This hollow shaft brings the drive for a robot's wrist bend to a right-angle gear pair. A second shaft runs through it.

All positions are distances from the wrist centre, where both gear axes cross.

- Mating gear: straight mitre, module 4, 17 teeth, 22.5° pressure angle, at 90°.
- Two bearings, 40 × 80 × 18 mm, start at 95 and 172 mm. A spacer stands between their inner rings. The stack must be clamped on this shaft.
- The inner shaft is 15 mm thick. Its bearings' outer rings sit in this part: 15 × 35 × 11 mm from 34 mm, and 15 × 21 × 4 mm from 234 mm.
- Drive comes from a splined socket, 22 teeth, module 1.25, 25°, from 216 to 238 mm. It is pushed on blind.
- The housing is 75 mm wide up to 94 mm.
- 47 N m peak, reversing, 1,755 rpm, greased.
- Yearly need: 3,000.

Gear and shaft are one piece, because little room is left for a joint between the inner bearing and the tooth roots. It is turned from 16MnCr5, its spline hobbed and its bevel teeth milled. Only the head is case-hardened; the spline stays soft and true.

The teeth are 11 mm wide. The head is trimmed to 70 mm, so it clears the 75 mm housing. A 48 mm shoulder at 95 mm takes the first bearing. The shaft is eased to 39.5 mm between the two 40 mm seats, so the first bearing, once past the rear seat, slides freely up to its own. An M35 thread behind it takes a lock nut that clamps the stack.

A 24 mm neck, just under the spline's root, lets the hob run out. With its 17 mm bore it is the weakest full section: 47 N m / 2,030 mm³ = 23 MPa. The spline's end tapers over 3 mm to find the socket.

The model, in build123d:

```python
"""J5 bevel shaft."""

from collections import namedtuple
from math import acos, asin, atan2, cos, degrees, pi, radians, sin, sqrt, tan
from build123d import *

X, Y, Z = Vector(1, 0, 0), Vector(0, 1, 0), Vector(0, 0, 1)
PITCH = {4: 0.7, 5: 0.8, 6: 1, 8: 1.25, 10: 1.5, 12: 1.75, 16: 2, 20: 2.5, 24: 3}
LEAD_IN = 0.5
SEAT = 0.012
HOUSED = 0.01  # H6: a bearing's outer ring slides in its bore
RAMP = 2
RAMP_ANGLE = 30
RAMP_RISE = RAMP * tan(radians(RAMP_ANGLE))
Round = namedtuple("Round", "start outside inside cones funnels", defaults=((), (), ()))
Teeth = namedtuple("Teeth", "module count start end angle", defaults=(20,))


def polar(radius, angle):
    return radius * cos(radians(angle)), radius * sin(radians(angle))


def evenly(count, first=0):
    return [first + 360 * k / count for k in range(count)]


BACKLASH = 0.05  # modules that each spline tooth is thinned by, so that it slides into its socket
BEVEL_MODULE, BEVEL_ANGLE, BEVEL_PLAY, BEVEL_CROWN = 4, 22.5, 0.08, 1
Bevel = namedtuple("Bevel", "count face recess")
LARGE_BEVEL = Bevel(17, 11, 34)
J5_BEVEL_SHAFT = Round(40, ((48, 95), (40 + SEAT, 113), (39.5, 172), (40 + SEAT, 188), (32.5, 191), (35, 199), (24, 216), (30, 238)),
                       ((35 + HOUSED, 45), (30, 47), (17, 234), (21 + HOUSED, 238)), cones=((238, 3, 24),))
NECK_RADIUS = 3
SPLINES = {"J5": Teeth(1.25, 22, 216, 238, 25), "J6": Teeth(0.7, 19, 256, 282, 25)}
GEAR_KEY = (5, 5, 14)


def outline(plane, points):
    """A polygon on a plane, rounded at the corners that have a radius."""
    with BuildSketch() as sketch:
        flat = [p[:2] for p in points]
        clockwise = sum(a[0] * b[1] - a[1] * b[0] for a, b in zip(flat, flat[1:] + flat[:1])) < 0
        Polygon(*(flat[::-1] if clockwise else flat), align=None)
        for u, v, radius in (p for p in points if len(p) > 2 and p[2]):
            fillet(sketch.vertices().sort_by_distance((u, v, 0))[0], radius)
    return plane * sketch.sketch.face()


def oblong(u0, u1, v0, v1, radius=0):
    return [(u0, v0, radius), (u1, v0, radius), (u1, v1, radius), (u0, v1, radius)]


def pad(axis, start, end, points, edge=0, mode=Mode.ADD, at=(Pos(),), draft=0):
    """Extrudes corners from start to end along an axis: (y, z) along X, (x, z) along Y, (x, y) along Z. edge rounds both rims."""
    plane = Plane.YZ.offset(start) if axis == X else Plane.XZ.offset(-start) if axis == Y else Plane.XY.offset(start)
    with BuildPart(mode=Mode.PRIVATE) as feature:
        extrude(outline(plane, points), end - start, dir=axis, taper=draft)
        if edge:
            rims = feature.faces().sort_by(Axis((0, 0, 0), axis))
            fillet(rims[0].edges() + rims[-1].edges(), edge)
    add([place * feature.part for place in at], mode=mode)


def drum(points, at=(Pos(),), mode=Mode.ADD):
    """Revolves corners (radius, z) about the z of each place."""
    with BuildPart(mode=Mode.PRIVATE) as feature:
        revolve(outline(Plane.XZ, points), Axis.Z)
    add([place * feature.part for place in at], mode=mode)


def contour(start, steps, side, tapers=()):
    """Corners (radius, z) along stepped diameters, with a lead-in on each outer corner but those of screw holes. side: 1 outside, -1 in a bore."""
    points = []
    for k, (d, end) in enumerate(steps):
        before, after = (steps[i][0] if 0 <= i < len(steps) else d - side * 99 for i in (k - 1, k + 1))
        r, eased = d / 2, d / 2 - side * LEAD_IN if side > 0 or d > 12 else 0
        points += [(eased, start), (r, start + LEAD_IN)] if eased and side * (d - before) > 2.5 * LEAD_IN else [(r, start)]
        points += [(r, end - LEAD_IN), (eased, end)] if eased and side * (d - after) > 2.5 * LEAD_IN else [(r, end)]
        start = end
    for end, length, d in tapers:
        k = next(k for k, (_, z) in enumerate(points) if z > end - length)
        points = [*points[:k], (points[k][0], end - length), (d / 2, end), *(p for p in points if p[1] > end)]
    return points


def walls(shape):
    """Outer and inner corners of a stepped round piece."""
    return contour(shape.start, shape.outside, 1, shape.cones), contour(shape.start, shape.inside or ((0, shape.outside[-1][1]),), -1, shape.funnels)


def drill(holes):
    """Cuts holes: threads at their major diameter, blind ones with the tap drill's point, bores with a lead-in."""
    tools = []
    for d, depth, kind, thread, fine in dict.fromkeys(h[1:] for h in holes):
        r = d / 2
        if kind == "tap":
            core = r - (fine or PITCH[d]) / 2
            wall = [(r, 0), (r, -thread), (core, -thread), (core, -depth), (0, -depth - 0.6 * core)]
        elif kind in ("bore", "fit"):
            wall = [(r + LEAD_IN, 0), (r, -LEAD_IN), (r, -depth), (0, -depth)]
        elif kind == "sealed fit":
            wall = [(r + RAMP_RISE, 0), (r, -RAMP), (r, -depth), (0, -depth)]
        elif kind.startswith("blind"):
            wall = [(r, 0), (r, -depth), (0, -depth - 0.6 * r)]
        else:
            wall = [(r, 0), (r, -depth), (0, -depth)]
        tool = revolve(outline(Plane.XZ, [(0, 0), *wall]), Axis.Z, mode=Mode.PRIVATE)
        tools += [h.at * tool for h in holes if h[1:] == (d, depth, kind, thread, fine)]
    if tools:
        add(tools, mode=Mode.SUBTRACT)


def half_tooth(module, count, angle, radius, play):
    """Half the angle, in degrees, that an involute tooth spans at a radius."""
    pitch, involute = module * count / 2, lambda a: tan(a) - a
    base = pitch * cos(radians(angle))
    return degrees((pi * module / 2 - play) / (2 * pitch) + involute(radians(angle)) - involute(acos(min(base / radius, 1))))


def gear_outline(teeth, wider=0, tip=1, root=1.25):
    """An involute wheel with a tooth on +x, at the height where its teeth start."""
    pitch, play = teeth.module * teeth.count / 2, BACKLASH * teeth.module - wider
    low, high = pitch - root * teeth.module, pitch + tip * teeth.module
    foot = max(low, pitch * cos(radians(teeth.angle)))
    flank = [(r, half_tooth(teeth.module, teeth.count, teeth.angle, r, play)) for r in (foot, (1.2 * foot + 0.8 * high) / 2, high)]
    step, edges = 360 / teeth.count, []
    for a in evenly(teeth.count):
        for side in (-1, 1):
            edges.append(Edge.make_three_point_arc(*(polar(r, a + side * h) for r, h in flank)))
            if foot > low:
                edges.append(Edge.make_line(polar(low, a + side * flank[0][1]), polar(foot, a + side * flank[0][1])))
        edges.append(Edge.make_three_point_arc(*(polar(high, a + k * flank[2][1]) for k in (-1, 0, 1))))
        edges.append(Edge.make_three_point_arc(*(polar(low, a + b) for b in (flank[0][1], step / 2, step - flank[0][1]))))
    return Pos(0, 0, teeth.start) * Face(Wire(edges))


def hob(teeth):
    """Cuts the gaps between the teeth of a turned blank."""
    around = Face(Wire.make_circle(teeth.module * (teeth.count / 2 + 2), Plane.XY.offset(teeth.start)))
    extrude(around - gear_outline(teeth, tip=1.05), teeth.end - teeth.start, dir=Z, mode=Mode.SUBTRACT)


def broach(keyway):
    pad(Z, keyway.start, keyway.end, oblong(0, keyway.reach, -keyway.width / 2, keyway.width / 2), mode=Mode.SUBTRACT)


def key_shape(key, floor, middle, mode=Mode.ADD):
    """A round-ended key, or its seat, on the +x side of a shaft."""
    width, height, length = key
    with BuildSketch(Plane.YZ.offset(floor), mode=Mode.PRIVATE) as slot:
        with Locations((0, middle)):
            SlotOverall(length, width, rotation=90)
    extrude(slot.sketch, height, mode=mode)


def bevel_blank(bevel, shape):
    """Outer and inner corners (radius, z) of a mitre gear and the hub or shaft behind it."""
    pitch, step = BEVEL_MODULE * bevel.count / 2, BEVEL_MODULE / sqrt(2)
    toe = 1 - bevel.face / (pitch * sqrt(2))
    tip = (toe * (pitch + step), toe * (pitch - step))
    crown = pitch + BEVEL_CROWN
    outer = [tip, (crown, crown * tip[1] / tip[0]), (crown, 2 * pitch - crown), (2 * pitch - shape.start, shape.start), (shape.outside[0][0] / 2, shape.start)]
    bore = contour(bevel.recess, shape.inside or ((0, shape.outside[-1][1]),), -1)
    return outer + walls(shape)[0][2:], [tip, (2 * pitch * toe - bevel.recess, bevel.recess)] + bore


def bevel_flank(bevel):
    """Half a tooth gap at the heel, as (across, above the pitch cone): the root, then the flank's spherical involute."""
    cone, base = BEVEL_MODULE * bevel.count / sqrt(2), asin(cos(radians(BEVEL_ANGLE)) / sqrt(2))
    involute, points = lambda a: acos(cos(a) / cos(base)) / sin(base) - acos(tan(base) / tan(a)), []
    for height in (-0.58, -0.42, -0.15, 0.25, 0.75, 1.3):
        slant = pi / 4 + atan2(height * BEVEL_MODULE, cone)
        half = (pi / 2 + BEVEL_PLAY / BEVEL_MODULE) / bevel.count + involute(slant) - involute(pi / 4)
        x, y, z = sin(slant) * cos(half), sin(slant) * sin(half), cos(slant)
        points.append((cone * sqrt(2) * y / (x + z), cone * (x - z) / (x + z)))
    return [(points[0][0] - 0.15, -0.85 * BEVEL_MODULE), *points]


def bevel_plane(bevel, size=1):
    pitch = size * BEVEL_MODULE * bevel.count / 2
    return Plane((pitch, 0, pitch), x_dir=Y, z_dir=(-1, 0, -1))


def bevel_gap(bevel, size):
    """The section of a gap on +x, at a share of the heel's distance from the apex."""
    right = [Vector(*p) * size for p in bevel_flank(bevel)]
    left = [Vector(-p.X, p.Y) for p in right]
    edges = [Edge.make_three_point_arc(left[0], (0, -1.3 * BEVEL_MODULE * size), right[0]), Edge.make_line(*right[:2]), Edge.make_spline(right[1:]),
             Edge.make_line(right[-1], left[-1]), Edge.make_spline(left[:0:-1]), Edge.make_line(left[1], left[0])]
    return bevel_plane(bevel, size) * Face(Wire(edges))


bevel = LARGE_BEVEL
shape = J5_BEVEL_SHAFT
holes = ()
spline = SPLINES["J5"]
keyway = None
key_seat = None
neck = None

outer, inner = bevel_blank(bevel, shape)
with BuildPart() as gear:
    drum(outer + inner[:0:-1])
    gap = loft([bevel_gap(bevel, size) for size in (0.68, 1.06)], ruled=True, mode=Mode.PRIVATE)
    with PolarLocations(0, bevel.count):
        add(gap, mode=Mode.SUBTRACT)
    drill(holes)
    if neck:
        drum(oblong(neck.d / 2, neck.d / 2 + 3 * NECK_RADIUS, neck.start, neck.end, NECK_RADIUS), mode=Mode.SUBTRACT)
    if spline:
        hob(spline)
    if keyway:
        broach(keyway)
    if key_seat:
        key_shape(GEAR_KEY, *key_seat, Mode.SUBTRACT)

result = gear.part
```
